The tip wheel of a robot's track turns on two small ball bearings on a fixed 10 mm axle. Something must fill the space between the outer bearing and the frame's side plate.

- The space is 7 mm long, from the bearing's face to the plate.
- It must press on the bearing's inner ring only, whose flat face ends at 12.3 mm diameter. The outer ring's face begins at 15.9 mm and turns.
- An M5 screw through the plate into the axle's end pulls the two together with up to 3 kN. The axle reaches the plate's inner face, so it too ends 7 mm past the bearing.
- No spacer stands between the two bearings' inner rings, so a push on one goes through the balls and the wheel to the other.
- It slides onto the axle by hand when the track is assembled.
- Two M4 jack screws push the axle outward to tighten the track. One pushes on the axle's own 14 mm head, the other on this part's side, 4 mm from the plate.
- Mud and water reach it.
- 80 a year.

A plain ring does this: 14 mm outside, 10.1 mm inside and 6.8 mm long. The outside stays almost 1 mm in radius clear of the turning ring. The bore slips over the axle without shake that matters, since neither the axle nor the inner ring turns.

With its edges broken by 0.4 mm, it bears on about 25 mm² of the inner ring. Even the screw's whole 3 kN would make 3,000 / 25 = 120 MPa, less than half of what 6061 stands, so steel would only add weight and rust.

It is turned and parted off from bar in one chucking. Its length is the one size to watch: 6.8 mm, within 0.05 mm, so that it ends 0.2 mm short of the plate. The axle's end stands out 7 mm, so a ring of that length, if slightly over size, meets the plate first and sends the screw's force through the balls, and bearings of this size stand less than 1 kN at rest. With the shorter ring, the axle's end takes the clamp. The ring keeps the bearing from creeping outward by more than 0.25 mm and passes the jack screw's push to the axle: the screw's tip lies 2 to 6 mm from the plate, so the shorter ring still covers it, and the outside must stay at 14 mm like the axle's head. I leave it without a flange, so it can go on either way round.

CAD program (FreeCAD, mm):

```python
"""Idler collar."""

import FreeCAD as App
import Part
from FreeCAD import Vector

LEAD_IN = 0.4


def make_ring(outside, bore, long):
    """A plain turned spacer."""
    spacer = Part.makeCylinder(outside / 2, long).cut(Part.makeCylinder(bore / 2, long))
    rims = [e for e in spacer.Edges if isinstance(e.Curve, Part.Circle)]
    return spacer.makeChamfer(LEAD_IN, rims)


result = make_ring(14, 10.1, 6.8)  # 0.2 short of the axle's end, which takes the screw's clamp
Part.show(result)
```
